Both ends of a robot's round shoulder housing have a recess with screws inside, and each needs a neat cover. The housing's end is flat out to 62 mm diameter; beyond that its edge rounds away. Counting from this flat, the recess is 57 mm across and 4.75 mm deep. Its wall has an undercut 0.55 mm deep that begins 2.55 mm down. On one end a thin lead crosses the recess and rises 1.6 mm above the flat. The cover must stay on when people brush against it, yet come off for service with a small screwdriver, at a pull of 20 to 60 N. No screw may show. Visible part, indoors, 240 a year.

Four spring tabs replace screws. They hang from the crown and catch the undercut with 0.45 mm barbs. Each tab is 8 mm wide, 1 mm thick and nearly 7 mm long. A barb has to give 0.3 mm to pass the recess's edge, which strains the root by about 1.4%, and PA12 takes that. The barb's upper face leans 35° from the axis, so a pull slides it out. I expect roughly 30 N in all, to be tested.

The cap is sintered standing on its edge, so that its layers run along the tabs and don't part when these bend. It is then sanded and painted.

It is 62 mm across, filling the flat exactly, and 4 mm high. The crown is 1.3 mm thick, so the hollow below clears the lead by 1.1 mm. A notch in the rim, 6 mm wide and 1 mm high, takes the screwdriver.

CAD program (build123d, mm):

```python
"""Shoulder cap."""

import math
from build123d import *

SHOULDER_CAP = (62, 57, 4)
CAP_REACH, CAP_BARB, CAP_CATCH, CAP_SLOPE, CAP_TAB, CAP_NOTCH = 4.2, 0.45, 2.4, 35, (8, 1, 0.5), (6, 1)
SIDES = (1, -1)


def tan(degrees):
    return math.tan(math.radians(degrees))


def block(xs, ys, zs, mode=Mode.ADD):
    with Locations((min(xs), min(ys), min(zs))):
        Box(*(max(v) - min(v) for v in (xs, ys, zs)), align=Align.MIN, mode=mode)


def outline(points, plane=Plane.XZ, rounded=False):
    """A polygon. A third number at a corner is its chamfer, or its radius if rounded."""
    with BuildSketch() as sketch:
        Polygon(*[p[:2] for p in points], align=None)
        for p in (p for p in points if len(p) > 2):
            (fillet if rounded else chamfer)(sketch.vertices().sort_by_distance((*p[:2], 0))[0], p[2])
    return Sketch([plane * Face(sketch.face().outer_wire())])


def turned(points, rounded=False):
    """A piece revolved about z from its half section, as radius and height."""
    with BuildPart() as piece:
        revolve(outline(points, rounded=rounded), Axis.Z)
    return piece.part


size = SHOULDER_CAP

d, seat, height = size
r, crown, (width, t, root) = seat / 2 - 0.15, height - 1.3, CAP_TAB
with BuildPart() as tabs:
    add(turned([(r - t, crown - root), (r - t - root, crown), (r + root, crown), (r, crown - root), (r, -CAP_CATCH),
                (r + CAP_BARB, -CAP_CATCH - CAP_BARB / tan(CAP_SLOPE)), (r, -CAP_REACH), (r - t, -CAP_REACH)]))
    with BuildSketch():
        for side in SIDES:
            Rectangle(d, width, rotation=45 * side)
    extrude(amount=CAP_REACH, both=True, mode=Mode.INTERSECT)
with BuildPart() as piece:
    add(turned([(0, height), (d / 2, height, height - 0.5), (d / 2, 0), (r + 0.6, 0), (r + 0.6, crown), (0, crown)], rounded=True))
    add(tabs.part)
    block((r - 1, d), (-CAP_NOTCH[0] / 2, CAP_NOTCH[0] / 2), (0, CAP_NOTCH[1]), Mode.SUBTRACT)

result = piece.part
```
